A robot's upper arm has a cast lower half and a thin plastic sleeve above it. We need the coloured band that closes the slanted joint between them.

- Datum: the casting's slanted edge plane, 148 mm across. The band's axis is square to it.
- Sleeve: starts 23 mm above the datum, 144 mm outside and 139 mm inside, narrowing upward. The band is bonded to it and must centre itself in it.
- Casting: a nearly flat seat, 142 mm across, lies about 2 mm above the datum; its edge slopes out to 146 mm at the datum. A foam strip 4 mm wide and 6 mm high, squeezed to about 4 mm, must be held against it at 133 to 141 mm diameter. The band itself may not touch the casting, whose size varies.
- A 111 mm cast neck passes through. Its axis leans 15° from the band's and crosses the datum 3 mm off centre, so it comes closest on one side at the top.
- Dust and splashes; no load but handling.
- 200 a year, painted.

The band has to follow the sleeve and ignore the casting. I hang it from the sleeve and start it 1.8 mm above the datum, so casting tolerance goes into the foam.

At 200 a year a mould for this undercut section would not pay, so it is printed in PA12. The outside tapers from 148 to 145 mm, and the wall is about 2.5 mm. An inward ledge, 2 mm thick with its underside at 6.1 mm, backs the foam: 6.1 less the 2 mm seat leaves it about 4 mm.

At the top a 2.5 mm lip enters the sleeve, tapered from 138 to 136.5 mm to find its way in. On the side where the leaning neck comes closest, a full lip would run into it. I leave the lip out there over 100° and trim the inside to clear the neck by 1.8 mm. The remaining 260° centre the band to 0.5 mm while it is bonded, and toward the gap, where just the lip's ends meet the sleeve, to 0.5 / cos 50° = 0.8 mm.

The foot's inner face and the seat's edge both slope at 45°, so the 1.8 mm above the datum gives 1.8 mm sideways too. The band nears the neck only by moving away from the gap, where the full lip opposite stops it after 0.5 mm. That leaves 1.8 - 0.5 = 1.3 mm at the neck and 1.8 - 0.8 = 1 mm at the seat's edge for the casting to vary. A 137 mm lip would let the band move 1 mm against the neck and 1.6 mm toward the gap; with only 0.3 mm at the neck and 1.2 mm at the seat's edge, it could touch the casting at both.

CAD program (CadQuery, mm):

```python
"""Upper arm ring. It is bonded to the sleeve, which its lip centres, and stands clear of the casting; its ledge carries the foam.
It is drawn where it stands in the arm: z is the neck's axis, the datum's centre lies at y = 2.9, z = 115.2, and the band's axis leans 15° from z toward +y."""

import math
import cadquery as cq

UPPER_SEAM = 215
COVER_WALL = 2.5
LEAD_IN = 0.5
RING_TILT, RING_TAPER = 15, 2  # the blue rings dip toward the side covers, and narrow toward the sleeves
RING_LIP, LIP_GAP_ANGLE = 2.5, 50  # the ring's lip stops so far to each side of the place where the neck comes closest
LIP_PLAY = 0.5  # between the lip's foot and the sleeve, on the radius
RING_GAP = 1.8  # to the casting, above the datum and round the neck; the band may be bonded 0.8 off centre
RING_LEDGE = 6.1
RING_FOAM_W = 4

link_circle = 102
neck_r = link_circle / 2 + 4.5
ring_z, ring_r, ring_y = 116, 74, 3  # the blue ring's lower edge


def polar(radius, angle):
    return radius * math.cos(math.radians(angle)), radius * math.sin(math.radians(angle))


def circle_of(diameter, angles):
    return [polar(diameter / 2, angle) for angle in angles]


low, high, w = 2 * ring_r, 2 * (ring_r - RING_TAPER), 23
lip, ledge = high - 2 * (COVER_WALL + LIP_PLAY), low - 7 - 2 * RING_FOAM_W
slant = math.atan2((low - high - 1) / 2, w - RING_GAP)  # of the band's outside
profile = [(low, RING_GAP), (high + 1 + 2 * LEAD_IN * math.sin(slant), w - LEAD_IN * math.cos(slant)), (high + 1 - 2 * LEAD_IN, w),
           (lip, w), (lip - 1.5, w + RING_LIP), (lip - 5, w + RING_LIP), (lip - 5, w - 2), (high - 4, w - 5), (low - 6, RING_LEDGE + 2),
           (ledge, RING_LEDGE + 2), (ledge, RING_LEDGE), (low - 5, RING_LEDGE), (low - 5, RING_GAP + 1.5), (low - 2, RING_GAP)]

lip_gap = (
    cq.Workplane("XY", origin=(0, 0, w))
    .polyline([(0, 0), *circle_of(2 * low, (270 - LIP_GAP_ANGLE, 270 + LIP_GAP_ANGLE))])
    .close()
    .extrude(2 * RING_LIP)
)
neck = cq.Workplane("XY").circle(neck_r + RING_GAP).extrude(UPPER_SEAM)

ring = (
    cq.Workplane("XZ")
    .polyline([(d / 2, z) for d, z in profile])
    .close()
    .revolve(360, (0, 0, 0), (0, 1, 0))
    .cut(lip_gap)
    .translate((0, ring_y, 0))
    .rotate((0, 0, 0), (1, 0, 0), -RING_TILT)
    .translate((0, 0, ring_z))
    .cut(neck)
)

result = ring
```
